Two terminals per contactor, 200,000 a year, join the control wires to the coil's thin leads. The current stays below 1 A, but an M3.5 screw is tightened to 0.8 N m on wires of 0.75 to 2.5 mm², and fitters tug at them.

The terminal lies in a plastic pocket on the coil former, whose floor slopes down 20° toward the wire entry. The pocket is 8 mm wide and 9.2 long, measured level. The screw's axis meets the terminal's top face 4.7 mm (level) from the front wall. That wall has an opening 4.8 mm wide, crossed above by a 2 mm post. The back wall has a gap 5.4 mm wide in its middle. A channel of the same width runs under the pocket, with room for the screw's end. The coil's lead comes up behind the back wall and is soldered on there. The terminal goes in front end first and is then pressed down.

The lead is soldered and the screw needs a thread, so the piece is 1.5 mm brass C260, tinned. It is blanked and tapped in a progressive die.

The body is 8.1 mm wide, a light press in the pocket, and 9.1 mm long. Tilted 20° it takes 9.1 x cos 20° + 1.5 x sin 20° = 9.06 mm of the 9.2. Its shoulders therefore meet the front wall when a wire is pulled and the back wall when one is pushed.

A nose 4.4 mm wide reaches 1.9 mm into the front opening, under the post, which holds that end down. At the other end, barbs of 0.2 mm a side bite the pocket's walls.

A tag 2.4 mm wide runs 2.8 mm back through the gap, and the lead is wrapped round it before soldering.

For the M3.5 thread a collar, 5 mm across, is formed 1.4 mm down into the channel. It brings the thread to 2.9 mm, nearly five turns.

The part in OpenSCAD (millimetres):

```openscad
// Coil terminal.

$fn = 96;

TIGHT = 0.08;
// barbs of the metal pieces that are pressed into mouldings
BITE = 0.2;
TOOTH = 1.8;
TOOTH_R = 0.3;
COIL_STRIP = 8;
COIL_STRIP_Y = [-4.9, 4.2];
COIL_NOSE = [2.2, -6.8];
COIL_TAG = [1.2, 7];
STRIP_T = 1.5;
thread = 3.5;
collar = 1.4;
eps = 0.01;

// A whole outline from its right half.
function mirrored(points) =
    concat(points, [for (i = [len(points) - 1 : -1 : 0]) [-points[i][0], points[i][1]]]);

// A barb on an edge: the ramp goes in first, the steep flank holds.
function tooth(edge, start) =
    [[edge, start], [edge + BITE, start + TOOTH - BITE], [edge, start + TOOTH]];

// The nose lies under the holder's mullion; shoulders take a wire's pull and push; the lead is wrapped round the tag.
module coil_terminal_outline() {
    wide = (COIL_STRIP + TIGHT) / 2;
    front = COIL_STRIP_Y[0];
    back = COIL_STRIP_Y[1];
    polygon(mirrored(concat(
        [COIL_NOSE, [COIL_NOSE[0], front], [wide, front]],
        tooth(wide, back - TOOTH - 1),
        [[wide, back], [COIL_TAG[0], back], COIL_TAG]
    )));
}

// Rounds the outer corners, then the inner ones.
module rounded(r) {
    offset(r = -r) offset(delta = r)
        offset(r = r) offset(delta = -r)
            children();
}

difference() {
    union() {
        linear_extrude(STRIP_T)
            rounded(TOOTH_R) coil_terminal_outline();
        translate([0, 0, -collar])
            cylinder(d = thread + STRIP_T, h = collar + eps);
    }
    translate([0, 0, -collar - eps])
        cylinder(d = thread, h = collar + STRIP_T + 2 * eps);
}
```
